Design the top half of a dust hood and duct that slides off a router spindle along +x, carrying its hose. Datum: spindle axis, z up from the hood's rim.

- Hose: 100 mm bore, upright, axis x 149, lower end z 111; 12 mm band.
- Lower half, cemented on: joint level at z 21 to x 64, curving up to z 45.5 at x 92, then 24° to x 149 and 18° beyond. Its rails and tabs stand inside the side walls.
- Fixed nose: 127 wide, roof z 49, 1° side draft; meets the hood at x −26, stop at x −22.5.
- Supports under the roof: (45, ±51), z 46.5.
- Spindle collar: 108 mm across. Up to x 8 it reaches down through the roof's level; from there on its free jaws start at z 49.8 and reach x 66.5, where their lower edge is rounded R8. A 101 mm flange lies level with the roof.

Hose load: 20 N down, or 10 N sideways. Suction 2.5 kPa. We need 20,000 a year.

The hose load hangs about 100 mm behind the roof supports, so roof, side walls and port are one stiff shell. It is ABS, which takes solvent cement, injection moulded along the port axis. The underside is open, so the core draws downward and also forms the port's bore. Walls are 2.5 mm with 1° of draft.

The roof is 49 mm high at the spindle, rises at 30° through an R40 bend and runs into the round neck with an R8 blend.

The hose seat is 98 mm across and 23 mm long, with a 2 mm wall. Its top 5 mm is a 99.5 mm bead: the 100 mm hose passes it, and 18 mm remain below for the band. Two slides form the seat under the bead.

Round the spindle the roof has a U-shaped opening. Its rear is 51.1 mm in radius at the top, which clears the flange by 0.6 mm; forward of x 25 it is cut wider, to clear the collar by 0.3 mm. It widens towards the nose by 10° a side, so the shell slides off freely.

CAD program (build123d, mm):

```python
"""Upper shell."""

from functools import cache
from math import cos, radians, sin, sqrt, tan
from build123d import *

WALL = 2.5
DRAFT = 1
SEAT_DRAFT = 0.75
PLAY = 0.3
HALF_W = 63.5
NOSE_X = -60
ROOF_Z, EDGE_R = 49, 7.5
SPLIT_X, STEP_X, STEP_Y = -26, -22.5, 60.5  # stepped seam between nose and hood
OPENING_R, OPENING_ANGLE = 52, 10
SEAM_Z = 21  # seam between the shells
RISE_X, RISE_R, ROOF_ANGLE = 66, 40, 30
TAPER_ANGLE, TAPER_R = 7.5, 150
THROAT_X, THROAT_Z, THROAT_R = 116, -9, 45  # the arc by which the floor leaves the hood
FLOOR_ANGLE, SEAM_END_ANGLE = 24, 18
FLOOR_EDGE_R = 14
SEAM_R = THROAT_R + FLOOR_EDGE_R + 0.7
BLEND_R, NECK_PROUD = 8, 0.1
PORT_X = 149
NECK_R, SHOULDER_Z = 50.5, 111
PORT_D, PORT_H, PORT_WALL = 98, 23, 2
BEAD_D, BEAD_H = 99.5, 5
COLLAR_D = 108
COLLAR_Z = 69
JAW_Z = ROOF_Z + 0.8
UNDER_JAW_X = 25  # the hood's roof passes under the collar's jaws from here on
SHELF_Z = ROOF_Z - WALL - PLAY


def lean(run, angle=DRAFT):
    return run * tan(radians(angle))


def both_sides(points):
    return [*points, *[(x, -y) for x, y in reversed(points)]]


def slab(x0, x1):
    """All that lies between two values of x."""
    return Solid.make_box(x1 - x0, 300, 400, Plane((x0, -150, -100)))


def cone(d, z0, z1, draft, x=0):
    """An upright round of diameter d at z0 that narrows upward by the draft."""
    return Solid.make_cone(d / 2, d / 2 - lean(z1 - z0, draft), z1 - z0, Plane((x, 0, z0)))


def nose_side(gap=0, stop_gap=0):
    """All that lies on the nose's side of the stepped seam. The step is the hood's stop."""
    radius, a, step = OPENING_R - gap, radians(OPENING_ANGLE), STEP_X - stop_gap
    with BuildPart() as zone:
        with BuildSketch():
            with BuildLine():
                seam = Polyline(both_sides([(radius * sin(a), radius * cos(a)), (step, (radius - step * sin(a)) / cos(a)),
                                            (step, STEP_Y - gap), (SPLIT_X - gap, STEP_Y - gap), (SPLIT_X - gap, 80), (-80, 80)]))
                ThreePointArc(seam @ 1, (radius, 0), seam @ 0)
            make_face()
        extrude(amount=COLLAR_Z, taper=DRAFT)
    return zone.part


def duct_walls(inset, draft=DRAFT):
    """The side walls and the round neck that they run into, as two upright bodies."""
    radius, half, a = NECK_R + lean(SHOULDER_Z) - inset, HALF_W - inset, radians(TAPER_ANGLE)
    end_x, end_y = PORT_X + (radius - NECK_PROUD) * sin(a), (radius - NECK_PROUD) * cos(a)
    with BuildPart() as sides:
        with BuildSketch() as plan:
            Polygon(*both_sides([(end_x, end_y), (end_x - (half - end_y) / tan(a), half), (NOSE_X - inset, half)]), align=None)
            fillet(plan.vertices().group_by(Axis.X)[1], TAPER_R - inset)
        extrude(amount=SHOULDER_Z - inset, taper=draft)
    return sides.part, cone(2 * radius, 0, SHOULDER_Z - inset, draft, PORT_X)


def under(radius, level, end_angle):
    """All that lies under a line that runs level, climbs round the throat and follows the duct's floor."""
    foot = (THROAT_X - sqrt(radius**2 - (level - THROAT_Z) ** 2), level)
    crest = (THROAT_X - radius * sin(radians(FLOOR_ANGLE)), THROAT_Z + radius * cos(radians(FLOOR_ANGLE)))
    knee = (PORT_X, crest[1] + lean(PORT_X - crest[0], FLOOR_ANGLE))
    with BuildPart() as zone:
        with BuildSketch(Plane.XZ):
            with BuildLine():
                RadiusArc(foot, crest, radius)
                Polyline(crest, knee, (260, knee[1] + lean(260 - PORT_X, end_angle)), (260, -50), (-100, -50), (-100, level), foot)
            make_face()
        extrude(amount=120, both=True)
    return zone.part


def under_seam(lift=0):
    """The shells part just above the floor's rounded edge."""
    return under(SEAM_R + lift, SEAM_Z + lift, SEAM_END_ANGLE)


@cache
def duct_form(inset):
    """Hood, duct and neck as one solid, inset from the outside."""
    sides, neck = duct_walls(inset)
    rise, roof = RISE_X + lean(inset, ROOF_ANGLE / 2), ROOF_Z - inset
    below = under(THROAT_R + inset, SEAM_Z - WALL + inset, FLOOR_ANGLE)
    with BuildPart() as form:
        add(sides)
        with BuildSketch(Plane.XZ) as roof_line:
            Polygon((-100, roof), (rise, roof), (200, roof + lean(200 - rise, ROOF_ANGLE)), (-100, 200), align=None)
            fillet(roof_line.vertices().sort_by(Axis.X)[2], RISE_R + inset)
        above = extrude(amount=100, both=True, mode=Mode.SUBTRACT)
        fillet([e for e in form.edges() if abs(e.center().Y) > 1 and above.distance_to(e @ 0.5) < 0.01], EDGE_R - inset)
        add(neck)
        fillet([e for e in form.edges(Select.NEW) if e.center().Z > 1], BLEND_R + inset)
        add(below, mode=Mode.SUBTRACT)
        fillet([e for e in form.edges() if e.bounding_box().size.Z > 0.01 and below.distance_to(e @ 0.5) < 0.01], FLOOR_EDGE_R - inset)
    return form.part


def collar_room():
    """Where the hood's roof passes the fixed part of the collar."""
    d = COLLAR_D + 2 * PLAY
    with BuildPart() as room:
        with BuildSketch(Plane((d / 2, 0, SHELF_Z))):
            SlotOverall(2 * d, d, align=(Align.MAX, Align.CENTER))
        extrude(amount=JAW_Z - SHELF_Z, taper=DRAFT)
        add(slab(NOSE_X, UNDER_JAW_X), mode=Mode.INTERSECT)
    return room.part


top = SHOULDER_Z + PORT_H
with BuildPart() as shell:
    # Hood and duct, with shoulder, hose seat and bead
    add(duct_form(0))
    fillet(shell.edges().group_by(Axis.Z)[-1], 1)
    add(cone(PORT_D, SHOULDER_Z, top, SEAT_DRAFT, PORT_X))
    add(cone(BEAD_D, top - BEAD_H, top, SEAT_DRAFT, PORT_X))
    # Hollowed, and cut off at the seams
    add(duct_form(WALL), mode=Mode.SUBTRACT)
    add(cone(PORT_D - 2 * PORT_WALL, SHOULDER_Z - WALL, top, SEAT_DRAFT, PORT_X), mode=Mode.SUBTRACT)
    fillet(shell.edges().group_by(Axis.Z)[-1], 1)
    add([under_seam(), nose_side(), collar_room()], mode=Mode.SUBTRACT)

result = shell.part
```
